Holds four nozzle chains that make a gripper's vacuum. Datum: exhaust end face, y inward, z from the chains' axis.

- Chains at x ±17, ±38, from y 87.5 (tip, against a stop) to 181.5, inserted from the rear. O-rings at y 106.5, 134.5, 155.5, 175.5 need seats of 12, 12.8, 13.6, 14.4 mm. Intakes at y 120.7, 143.7, 164.7 need separate chambers.
- Flaps below, at x ±27.5, 23 mm wide, y 118.5–128.5, 140.5–149.5, 161.5–169.5, rise 3 mm.
- Foam pads, 20 mm thick, line both sides of a room 36 × 60 mm at x ±27.5, y 23–83.
- End cap: 6 bar supply at x 0; 12 mm exhausts in line with the chains; M5 screws at x ±27.5; 3 mm dowels at x ±7, z -7.
- Rear cover feeds the chains: M3 screws at x ±27.5, z ±7.
- Valve plate underneath: M3 screws at x ±27.5, y 16.5, 89.5, 112.5, 134.5, 155.5.
- Room: 109 mm wide, z -16 to 13.5.
- 300 a year.

Everything here is a bore from an end or a pocket from below, which suits milling from 6061-T6 flat bar. The block is 100 × 20 × 182 mm.

The chain bores are drilled and reamed before the chambers are opened, so the reamer cuts a full circle. They widen rearward in 0.8 mm steps. A fitted O-ring stands about 0.6 mm over its own seat's diameter, so it passes the chamber edges behind it untouched. Rounded lead-ins squeeze it only at its own seat. At the largest bore, 2.8 mm of metal remains above.

Three chambers, 27 mm wide and 14 mm deep, serve each pair of chains, with webs of 9 mm between them for seals and screws. The silencer chambers are 17.5 mm deep, so the plate squeezes the 20 mm foam, and 2.5 mm of roof is left.

An 8 mm gallery runs down the middle, 5.5 mm from the silencer chambers. The underside is faced, because flaps and seals lie on it.

The model, in build123d:

```python
"""Ejector housing. y = 0 seats on the cap; the nozzle chains lie at z = 0 and blow toward it."""

import math
from build123d import *

EDGE = 0.3  # broken edges
POINT = 0.5 / math.tan(math.radians(59))  # height of a drill's point over its diameter
M3 = (3, 0.5, 2.5)
M5 = (5, 0.8, 4.2)
POCKET_X = 27.5
EXHAUST_D, CHAIN_PITCH = 12, 21
CHAINS = [side * POCKET_X + k * CHAIN_PITCH / 2 for side in (-1, 1) for k in (-1, 1)]
CORNER_R = 3.5
EJECTOR_W, EJECTOR_H, EJECTOR_L = 100, 20, 182
GALLERY_D = 8  # supply air, drilled from both ends
SILENCER_Y, SILENCER_W, SILENCER_L, SILENCER_R, SILENCER_DEPTH = 23, 36, 60, 6.5, 17.5  # a chamber for each pair of chains
SILENCERS = [(side * POCKET_X, SILENCER_Y + SILENCER_L / 2) for side in (-1, 1)]
BORE_D, BORE_DRILL, BORE_LEAD, SHOULDER_Y, REAMED_Y = 12, 11.8, 0.5, 87.5, 100
OUTLET_D, OUTLET_Y = 9, SILENCER_Y + SILENCER_L - 3  # from each shoulder into the silencer
BORE_STEP, STEP_R = 0.8, 6  # the bores widen rearward, so that each fitted O-ring clears the chambers that it passes
SEATS = [round(BORE_D + k * BORE_STEP, 1) for k in range(4)]
CHAMBERS = [(117, 130), (139, 151), (160, 171)]  # third, second and first stage
STEPS_Y = [near - 0.2 for near, _ in CHAMBERS]  # where the lead-in to each smaller seat begins
CHAMBER_W, CHAMBER_DEPTH, WEB = 27, 14, CHAMBERS[1][0] - CHAMBERS[0][1]
DOWEL_D = 3
DOWEL_IN = 5
DOWEL_DRILL = 2.8
DOWEL_SEAT = DOWEL_D - 0.02
DOWELS = [(side * 7, -7) for side in (-1, 1)]
EJECTOR_TAP, M3_TAP = 10, 7.5
SILENCER_ROOM = (SILENCER_W, SILENCER_L, SILENCER_R)
PADS_Y = [near - WEB / 2 for near, _ in CHAMBERS]
PADS = [(x, y) for x in (-POCKET_X, POCKET_X) for y in PADS_Y]
PLATE_SCREWS = [(x, y + end * (SILENCER_L / 2 + 6.5)) for x, y in SILENCERS for end in (-1, 1)] + PADS
REAR_SCREWS = [(x, side * 7) for x in (-POCKET_X, POCKET_X) for side in (-1, 1)]
DOWN = (Align.CENTER, Align.CENTER, Align.MAX)
ON_BASE = (Align.CENTER, Align.MIN)


def facing(way, points):
    return [Plane(origin=point, z_dir=way) for point in points]


def hole(places, d, depth, point=False, mouth=0):
    """A hole under each place, flat or with a drill's point, with a 45 degree mouth."""
    with Locations(*places):
        Cylinder(d / 2, depth, align=DOWN, mode=Mode.SUBTRACT)
        if mouth:
            Cone(d / 2, d / 2 + mouth, mouth, align=DOWN, mode=Mode.SUBTRACT)
        if point:
            with Locations((0, 0, -depth)):
                Cone(0, d / 2, d * POINT, align=DOWN, mode=Mode.SUBTRACT)


def tap_drill_depth(thread, depth):
    return depth + 2 * thread[1]


def tapped(places, thread, depth):
    hole(places, thread[2], tap_drill_depth(thread, depth), point=True)
    hole(places, thread[0], depth, mouth=EDGE)


def chain_bore():
    """The stepped bore of one nozzle chain, along y: a 30 degree lead-in at its mouth and a rounded one at each step."""
    run = math.sqrt(STEP_R**2 - (STEP_R - BORE_STEP / 2) ** 2)
    with BuildPart() as bore:
        with BuildSketch():
            with BuildLine():
                here = (BORE_D / 2, REAMED_Y)
                Polyline((SEATS[-1] / 2, EJECTOR_L - BORE_LEAD * math.sqrt(3)), (SEATS[-1] / 2 + BORE_LEAD, EJECTOR_L), (0, EJECTOR_L), (0, SHOULDER_Y),
                         (BORE_DRILL / 2, SHOULDER_Y), (BORE_DRILL / 2, REAMED_Y), here)
                for small, large, y in zip(SEATS, SEATS[1:], STEPS_Y):
                    Line(here, (small / 2, y - run))
                    here = (large / 2, y)
                    TangentArc(here, (small / 2, y - run), tangent=(0, -1))
                Line(here, (SEATS[-1] / 2, EJECTOR_L - BORE_LEAD * math.sqrt(3)))
            make_face()
        revolve(axis=Axis.Y)
    return bore.part


front = lambda spots: facing((0, -1, 0), [(x, 0, z) for x, z in spots])
rear = lambda spots: facing((0, 1, 0), [(x, EJECTOR_L, z) for x, z in spots])
chains, bore, underside = [(x, 0) for x in CHAINS], chain_bore(), Plane.XY.offset(-EJECTOR_H / 2)
with BuildPart() as housing:
    with Locations((0, EJECTOR_L / 2, 0)):
        Box(EJECTOR_W, EJECTOR_L, EJECTOR_H)
    hole(rear([(0, 0)]), GALLERY_D, EJECTOR_L)
    with Locations(*chains):
        add(bore, mode=Mode.SUBTRACT)
    hole(rear(chains), OUTLET_D, EJECTOR_L - OUTLET_Y)
    hole(front(chains), EXHAUST_D, SILENCER_Y + SILENCER_R)
    tapped(front([(-POCKET_X, 0), (POCKET_X, 0)]), M5, EJECTOR_TAP)
    hole(front(DOWELS), DOWEL_DRILL, DOWEL_IN + 1, point=True)
    hole(front(DOWELS), DOWEL_SEAT, DOWEL_IN, mouth=EDGE)
    tapped(rear(REAR_SCREWS), M3, M3_TAP)
    # Three stage chambers and a silencer chamber for each pair of chains, open downward
    with BuildSketch(underside):
        for near, far in CHAMBERS:
            with Locations((-POCKET_X, near), (POCKET_X, near)):
                RectangleRounded(CHAMBER_W, far - near, CORNER_R, align=ON_BASE)
    extrude(amount=CHAMBER_DEPTH, mode=Mode.SUBTRACT)
    with BuildSketch(underside):
        with Locations(*SILENCERS):
            RectangleRounded(*SILENCER_ROOM)
    extrude(amount=SILENCER_DEPTH, mode=Mode.SUBTRACT)
    tapped(facing((0, 0, -1), [(x, y, -EJECTOR_H / 2) for x, y in PLATE_SCREWS]), M3, M3_TAP)

result = housing.part
```
